- Closes the gear box of a robot vacuum's left drive wheel and keeps grease in.
- Datum: wheel axis x = y = 0. The case's open edge is at z = 3.5, with the gears toward +z.
- Case: 2 mm wall, outline as on its drawing. Holes for 2.3 mm screws (head 4.4 × 1.9) at (27, 44.6), (12, 70), (-2.8, 42), (-8.3, 20), (-12.8, -12.8), (13, -13).
- Three gear pins, 2 mm across, end at z = 1.6 and need locating: (12.47, 40.51), (13.30, 24.78), (17.88, 6.13). Their gears start at z = 9.9, 4.1 and 4.3 and need 0.2 mm of play.
- The output shaft, 8 mm across flats, ends at z = 11.8 and floats 0.5 mm toward the cover. While the wheel is pressed on, the cover must support it from the bench.
- Indoor dust. 100,000 a year.

The cover has to locate three pins and seal in grease, so it is one ABS moulding with a 2 mm plate.

- A lip 1 mm thick and 1.4 mm high enters the case with 0.15 mm of play. It centres the cover and holds the grease back.
- The pins sit in 2.1 mm sockets with floors at z = 1.2. Their bosses end 0.2 mm short of the gears. The tall boss of the first pin is tapered inside above the plate, so that its core pin releases.
- Under the shaft stands a backstop, 6.4 mm across and hollow, so that it doesn't sink. It ends 0.7 mm below the shaft. The shaft floats only 0.5 mm, so they never touch in use.
- Collars sink the screw heads 2 mm deep. Collars, pin caps and the backstop's foot all end at z = 0, so the cover stands flat on the bench and the pressing force goes straight down.

The model, in build123d:

```python
"""Left gear cover."""

import functools
import math
from build123d import *

DRAFT = 0.75
SHORT_DRAFT = 2
WALL = 2
LEAD_IN = 0.3
ROOT_R = 0.6
MOTOR = (12, 54)
COVER_Z = 1.5
SEAM_Z = 3.5
STAGES = [(0.5, 12, 42), (0.7, 13, 32), (0.8, 13, 35), (0.9, 12, 30)]
CENTRES = [m * (z1 + z2) / 2 for m, z1, z2 in STAGES]
FIRST_BEARING, SECOND_BEARING = -88, -87  # directions from motor to first pin, and on to the second
GEAR_Z = [(9.9, 18.3), (4.1, 14), (4.3, 18.5)]  # underside and top of each cluster gear; wheels that overlap lie 1.2 or more apart
GEAR_END_PLAY = 0.2
OUTPUT_Z = 18.3
OUTPUT_WEB = 2.5
PIN_L = 20
PIN_BOSS_D = 4.2
PIN_CAP_D = 5.6
PIN_SOCKET_D = 2.1
SHAFT_HEAD_H = 4
SHAFT_Z = OUTPUT_Z - OUTPUT_WEB - SHAFT_HEAD_H
GEAR_BOX_R = (17.2, 19, 18.3)  # round the output gear, the motor and the third gear
GEAR_BOX_FLANKS = [(-2, -16.5), (16, -11.5), (28.6, 10), (28.4, 27), (26.3, 39), (26.3, 48), (-3, 48), (-4.5, 38), (-16.5, 2)]
SCREWS = [(27, 44.6), (12, 70), (-2.8, 42), (-8.3, 20), (-12.8, -12.8), (13, -13)]
EAR_BLEND_R, BOSS_BLEND_R = 3, 1
SCREW_EAR_R = 4
SCREW_BOSS_R = 2.8
LIP_T, LIP_H, LIP_PLAY, PIN_SOCKET_Z = 1, 1.4, 0.15, 1.2
SCREW_COLLAR_D, SCREW_HEAD_ROOM, SCREW_SEAT_Z, SCREW_CLEAR_D = 7.2, 4.9, 2, 2.7
BACKSTOP_D, BACKSTOP_BORE, BACKSTOP_CAP_D, BACKSTOP_GAP = 6.4, 3.8, 8, 0.7  # carries the output shaft while the wheel is pressed on
UP = (Align.CENTER, Align.CENTER, Align.MIN)


def level(z):
    return Plane.XY.offset(z)


def polar(start, length, angle):
    return start[0] + length * math.cos(math.radians(angle)), start[1] + length * math.sin(math.radians(angle))


def bearing(a, b):
    return math.degrees(math.atan2(b[1] - a[1], b[0] - a[0]))


def lean(height, angle=DRAFT):
    return height * math.tan(math.radians(angle))


def gear_pins():
    """The three pins; the last closes the train between the second and the wheel's axis."""
    first = polar(MOTOR, CENTRES[0], FIRST_BEARING)
    second = polar(first, CENTRES[1], SECOND_BEARING)
    span = math.hypot(*second)
    aside = math.degrees(math.acos((span**2 + CENTRES[3] ** 2 - CENTRES[2] ** 2) / (2 * span * CENTRES[3])))
    return [first, second, polar((0, 0), CENTRES[3], bearing((0, 0), second) - aside)]


PINS = gear_pins()


def drafted(plan, start, end, angle=DRAFT, ease=0):
    """A prism that has the plan's size at height start and narrows toward end, where `ease` rounds its edge."""
    way = 1 if end > start else -1
    with BuildPart() as prism:
        extrude(Pos(0, 0, start) * plan, amount=abs(end - start), dir=(0, 0, way))
        sides = [f for f in prism.faces() if abs(f.normal_at().Z) < 0.5]
        draft(sides, Plane((0, 0, start), z_dir=(0, 0, way)), angle)
        if ease:
            fillet(prism.faces().sort_by(Axis.Z)[-(way > 0)].edges(), ease)
    return prism.part


def pillar(d, start, end, angle=DRAFT, ease=0):
    """A boss or core pin on the z axis, d across at height start, that narrows toward end."""
    radii = d / 2, d / 2 - lean(abs(end - start), angle)
    with BuildPart() as cone:
        with Locations((0, 0, min(start, end))):
            Cone(*(radii if end > start else radii[::-1]), abs(end - start), align=UP)
        if ease:
            fillet(cone.faces().sort_by(Axis.Z)[-(end > start)].edges(), ease)
    return cone.part


def lead_in(d, z, way, size=LEAD_IN):
    """The chamfer at the mouth of a hole of diameter d at height z; the hole runs on toward way."""
    return pillar(d + 2 * size, z, z + way * 1.5 * size, 45)


def corners(sketch, inner=True):
    """The sharp corners of a sketch's outline: the re-entrant ones, or the salient ones."""
    face = sketch.face()
    filled = lambda v: sum(10 * face.is_inside((*polar((v.X, v.Y), 0.05, a), v.Z)) for a in range(0, 360, 10))
    return [v for v in face.vertices() if (filled(v) > 190 if inner else filled(v) < 150)]


def gear_box_plan(inset):
    """Plan of the gear box without its screw ears, inset from the outside of its wall."""
    with BuildSketch() as plan:
        for centre, radius in zip([(0, 0), MOTOR, PINS[2]], GEAR_BOX_R):
            with Locations(centre):
                Circle(radius - inset)
        with BuildSketch(mode=Mode.PRIVATE) as flanks:
            Polygon(*GEAR_BOX_FLANKS, align=None)
            if inset:
                offset(amount=-inset, kind=Kind.INTERSECTION)
        add(flanks.sketch)
    return plan.sketch


@functools.cache
def gear_box_outside():
    with BuildSketch() as plan:
        add(gear_box_plan(0))
        with Locations(*SCREWS):
            Circle(SCREW_EAR_R)
        fillet(corners(plan.sketch), EAR_BLEND_R)
    return plan.sketch


@functools.cache
def gear_box_inside(inset=0):
    """The room for the gears at the seam, between the screw bosses."""
    with BuildSketch() as plan:
        add(gear_box_plan(WALL + inset))
        with Locations(*SCREWS):
            Circle(SCREW_BOSS_R + inset, mode=Mode.SUBTRACT)
        if inset < LIP_T:
            fillet(corners(plan.sketch, inner=False), BOSS_BLEND_R)
    return plan.sketch


@functools.cache
def make_left_gear_cover():
    with BuildPart() as cover:
        add(drafted(gear_box_outside(), SEAM_Z, COVER_Z, SHORT_DRAFT))

        # The lip centres it in the case and keeps the grease in
        with BuildSketch(level(SEAM_Z)):
            add(gear_box_inside(LIP_PLAY))
            add(gear_box_inside(LIP_PLAY + LIP_T), mode=Mode.SUBTRACT)
        extrude(amount=LIP_H)
        chamfer(cover.faces().sort_by(Axis.Z)[-1].outer_wire().edges(), LEAD_IN)

        # Sockets for the gear pins
        for pin, (bottom, _) in zip(PINS, GEAR_Z):
            with Locations(pin):
                add(pillar(PIN_CAP_D, COVER_Z, 0, SHORT_DRAFT, ease=ROOT_R))
                add(pillar(PIN_BOSS_D, SEAM_Z, bottom - GEAR_END_PLAY))
                with Locations((0, 0, PIN_SOCKET_Z)):
                    Cylinder(PIN_SOCKET_D / 2, PIN_L, align=UP, mode=Mode.SUBTRACT)
                if bottom > SEAM_Z + 1:
                    add(pillar(PIN_SOCKET_D + 2 * lean(bottom - SEAM_Z), bottom, SEAM_Z), mode=Mode.SUBTRACT)
                add(lead_in(PIN_SOCKET_D, bottom - GEAR_END_PLAY, -1), mode=Mode.SUBTRACT)

        # Backstop under the output shaft, on a foot that is level with the other bosses
        add(pillar(BACKSTOP_CAP_D, COVER_Z, 0, SHORT_DRAFT, ease=ROOT_R))
        add(pillar(BACKSTOP_D, SEAM_Z, SHAFT_Z - BACKSTOP_GAP))
        add(pillar(BACKSTOP_BORE, SHAFT_Z - BACKSTOP_GAP, WALL), mode=Mode.SUBTRACT)

        # Collars that sink the screw heads
        with Locations(*SCREWS):
            add(pillar(SCREW_COLLAR_D, COVER_Z, 0, SHORT_DRAFT, ease=ROOT_R))
            add(pillar(SCREW_HEAD_ROOM, 0, SCREW_SEAT_Z), mode=Mode.SUBTRACT)
            Cylinder(SCREW_CLEAR_D / 2, SEAM_Z, align=UP, mode=Mode.SUBTRACT)
    return cover.part


result = make_left_gear_cover()
```
